The control board of a rescue buoy lives in a plastic box inside the hull, where it may meet condensation and splashes when the hatch is open. Your part closes the box and holds down its seal.

Take the middle of the box's front as origin, in mm. The box is 105.5 × 85.5 with walls 2.2 thick at the rim, and has pilot holes for 2.9 mm tapping screws at (±49, ±39). A sheet of soft sponge, 2.5 thick, covers the whole front and is to be squeezed to 1.6. It presses with about 0.04 N/mm².

Nine cables of 3.5 diameter come straight out through the sponge, which grips them: at (±11, 32), (0, −2), (±35, 12), (±35, −1) and (±35, −14). They bend away soon after. We build 1,000 buoys a year, one box in each.

A flat plate with thirteen holes doesn't justify a mould at 1,000 a year, so it is routed from ABS sheet. A laser would melt the edges, and the fumes it drives out of ABS are poisonous.

It has to press the sponge along the rim while being held only at its corners, 98 mm apart on the long side. The load is light, about 0.04 × 2.2 = 0.09 N per mm of wall, but a thin sheet would still bow and let go in the middle. I take 3 mm, which is 3.4 times as stiff as 2 mm.

The plate measures 108 × 88 mm, overlapping the box by just over 1 mm all round, so a small error in placing it never uncovers the rim. The corners are rounded to 5 mm.

The cable holes are 6 mm, leaving 1.25 mm round each cable. The sponge does the gripping, and the cable can lean without rubbing on a cut edge. The screw holes are 3.2 mm. Nothing on the plate stops the screws once the sponge is down to 1.6 mm, and a tight screw would crush it at the corners. The sponge hides the gap, so count turns: drive all four until their heads just touch the plate, with the sponge still 2.5 mm thick, then give each 0.8 of a turn more. At the screw's pitch of 1.1 mm that takes off the 0.9 mm.

CAD program (FreeCAD, mm):

```python
"""Box cover. z = 0 is its face on the sponge, 1.6 in front of the box; z points away from the box."""

import FreeCAD as App
import Part
from FreeCAD import Vector

BOX = (106, 86)
BOX_SCREWS = [(x, y) for x in (-49, 49) for y in (-39, 39)]
BOX_COVER_T = 3
CONTROL_PLUGS = {"display": (-11, 32), "satellite": (11, 32), "radio": (0, -2), "starboard pod": (-35, 12), "port pod": (35, 12),
                 "starboard drive": (-35, -1), "port drive": (35, -1), "sensor": (-35, -14), "power": (35, -14)}
SIGNAL_D = 3.5


def box_lid(cable_hole, thickness):
    length, width = BOX[0] + 2, BOX[1] + 2
    plate = Part.makeBox(length, width, thickness, Vector(-length / 2, -width / 2, 0))
    corners = [e for e in plate.Edges if abs(e.Vertexes[0].Z - e.Vertexes[1].Z) > thickness / 2]
    plate = plate.makeFillet(5, corners)
    holes = [Part.makeCylinder(1.6, thickness + 2, Vector(x, y, -1)) for x, y in BOX_SCREWS]
    holes += [Part.makeCylinder(cable_hole / 2, thickness + 2, Vector(x, y, -1)) for x, y in CONTROL_PLUGS.values()]
    return plate.cut(holes)


thickness = BOX_COVER_T

result = box_lid(SIGNAL_D + 2.5, thickness)
Part.show(result)
```
